- A lashing strap pulls on a bracket at the outer edge of a carrier's side deck. This part stiffens the bed's side wall where that pull arrives.
- Datum: bracket centre at x = 0, y from the vehicle's middle, z from the ground.
- Wall: 3 mm sheet, outer face at y = 335.
- Two ribs of 3 mm carry the deck out to the bracket. Their facing sides are at x = ±40, and they start at the wall.
- Below, a frame tube's top lies at z = 632, from x = 22 to 62.
- Above, the deck falls towards the bed and, less steeply, towards the rear; over this part its underside comes down to z = 862.5.
- Load: 3 kN, at worst straight up at y = 762, so 1.3 kN·m at the wall.
- Outdoors. 120 a year.

The wall alone would fold under 1.3 kN·m, so the post has to act as a short beam standing against it, and take the moment from both ribs.

A rectangular tube of 80 × 30 × 3 mm fits exactly between the ribs, which can then be welded to its two narrow sides. Across its 30 mm depth it has a section modulus of about 6,000 mm³. If it took the whole moment, it would see about 215 MPa. That is too near the yield of S235, so it is S355.

The length is 230 mm, from the frame tube's top at z = 632 to z = 862, just under the lowest point of the sloping deck. Cutting it square there avoids a compound angle on the saw; the ribs follow the slope instead.

The model, in CadQuery:

```python
"""Rear post, upright, with the origin in the middle of its foot: x = 0, y = 350, z = 632 in the brief. The constants count x forward from the drive axle."""

import math
import cadquery as cq

SHEET = 2
HULL = 3
TUBE = 40
RAIL_WALL = 3
UPPER_Z = 612
POST_T = 30
REAR_POST_W = 80  # under the rear strap bracket
TUB_HALF = 335
TUB_IN = TUB_HALF - HULL
DECK_Z = 880
DECK_X = (-290, 735, 1294, 2188)  # rear edge, two seams, mudguard bend
CREASE, DRAIN = ((715, TUB_IN), (DECK_X[0], 725)), 6.5  # the rear panels fall toward the bed
DRAIN_DROP = (CREASE[0][0] - CREASE[1][0]) * (CREASE[1][1] - CREASE[0][1]) / math.dist(*CREASE) * math.tan(math.radians(DRAIN))
BRACKET_X = (382, 1738)
FALL_SHARE = (CREASE[0][0] - BRACKET_X[0] + REAR_POST_W / 2 + HULL) / (CREASE[0][0] - CREASE[1][0])
BRACKET_FALL = FALL_SHARE * DRAIN_DROP


def box_section(w, h, wall, length):
    outer = cq.Workplane("XY").rect(w, h).extrude(length).edges("|Z").fillet(2 * wall)
    bore = cq.Workplane("XY").rect(w - 2 * wall, h - 2 * wall).extrude(length).edges("|Z").fillet(wall)
    return outer.cut(bore)


REAR_POST_L = DECK_Z - SHEET - math.ceil(BRACKET_FALL) - UPPER_Z - TUBE / 2

post = box_section(REAR_POST_W, POST_T, RAIL_WALL, REAR_POST_L)

result = post
```
